We need a cross wall for the welded aluminium hull of a tracked carrier, 20 a year. It stiffens the hull between a track pod's mount and its drive; in a skid turn each pod pushes sideways with about 5 kN at the ground.

Measure from the hull's centreline and the belly's upper face. The wall meets pads on the hull's sides at y ±372, and the belly. On one face it carries two inverters, with M6 feet at y ±99 and ±315, heights 359 and 479. On the other are two valve blocks, with M6 feet at y ±172 and ±242, heights 329 and 499. Cable looms are laid in from above, outside y ±338 and above 344, and need 3 mm of edge protection. Brake cables cross at the floor within 15 of the middle, up to 15 high. Two valve leads pass through, at y 144 and -270, height 279, and the batteries' signal lead at y 0, height 311. The deck's underside is at 623.

The wall has to hold the section square and still let a lot through. I cut it from 8 mm 5052, which welds to the hull and takes M6 threads through its thickness, so nobody has to reach behind a valve block to hold a nut.

It is 744 wide at the pads. Above 341 it narrows to 670, which leaves two open corners: the looms are laid in instead of threaded through, with 3 mm left for rubber trim. The top is at 511, 12 above the highest screws.

Two windows of 250 x 255 lighten the lower half and pass the valve leads. Their 50 mm corners keep the load flowing round them, and 42 mm of plate stays beside the pads. A smaller window sits between the inverters and passes the batteries' signal lead. At the floor a notch 90 wide and 24 high passes the brake cables. It is all one laser-cut blank, with the sixteen threads drilled in a jig.

The part in CadQuery (millimetres):

```python
"""Bulkhead. x runs to the left from the hull's centreline and y up from the ground, so the belly's upper face is at y = 201; z runs ahead through the plate."""

from itertools import product as grid
import cadquery as cq

BOTH = (-1, 1)
HULL_HALF = 400
HULL_Z0 = 195
WALL_T = 8
BELLY_T = 6
HULL_IN, FLOOR_Z = HULL_HALF - WALL_T, HULL_Z0 + BELLY_T
POD_PAD_T = 20
BULKHEAD_TOP = 712
BULKHEAD_WINDOWS, LIMBER = [(-330, -80, 250, 505, 50), (-55, 55, 480, 675, 30), (80, 330, 250, 505, 50)], (90, 48, 10)
INVERTER_Y, INVERTER_Z = 207, 620
INVERTER_FEET = list(grid((-108, 108), (-60, 60)))
VALVE_Z = 615
VALVE_FEET = list(grid((-35, 35), (-85, 85)))
LOOM_Y0 = 338
LOOM_Z0 = 545
TRIM_T = 3
NOTCH_R = 8


def rounded_block(x, y, width, height, r):
    return cq.Workplane("XY").center(x, y).rect(width, height).extrude(WALL_T).edges("|Z").fillet(r)


BULKHEAD_HALF = HULL_IN - POD_PAD_T
BULKHEAD_BORES = [(s * INVERTER_Y + x, z + y) for s in BOTH for z, feet in ((INVERTER_Z, INVERTER_FEET), (VALVE_Z, VALVE_FEET)) for x, y in feet]
NOTCH_Y, NOTCH_Z = LOOM_Y0 - TRIM_T, LOOM_Z0 - TRIM_T

side = [(BULKHEAD_HALF, FLOOR_Z), (BULKHEAD_HALF, NOTCH_Z), (NOTCH_Y, NOTCH_Z), (NOTCH_Y, BULKHEAD_TOP)]  # the looms are laid into its open corners
part = (
    cq.Workplane("XY")
    .polyline(side + [(-x, y) for x, y in reversed(side)])
    .close()
    .extrude(WALL_T)
)
part = (
    part.edges("|Z")
    .filter(lambda e: abs(abs(e.Center().x) - NOTCH_Y) < 0.01 and abs(e.Center().y - NOTCH_Z) < 0.01)
    .fillet(NOTCH_R)
)
part = part.edges("|Z and >Y").fillet(2)

for x0, x1, y0, y1, r in BULKHEAD_WINDOWS:
    part = part.cut(rounded_block((x0 + x1) / 2, (y0 + y1) / 2, x1 - x0, y1 - y0, r))
part = part.cut(rounded_block(0, FLOOR_Z, *LIMBER))  # for the brakes' release cables

result = (
    part.faces(">Z")
    .workplane(origin=(0, 0, WALL_T))
    .pushPoints(BULKHEAD_BORES)
    .hole(6)
)
```
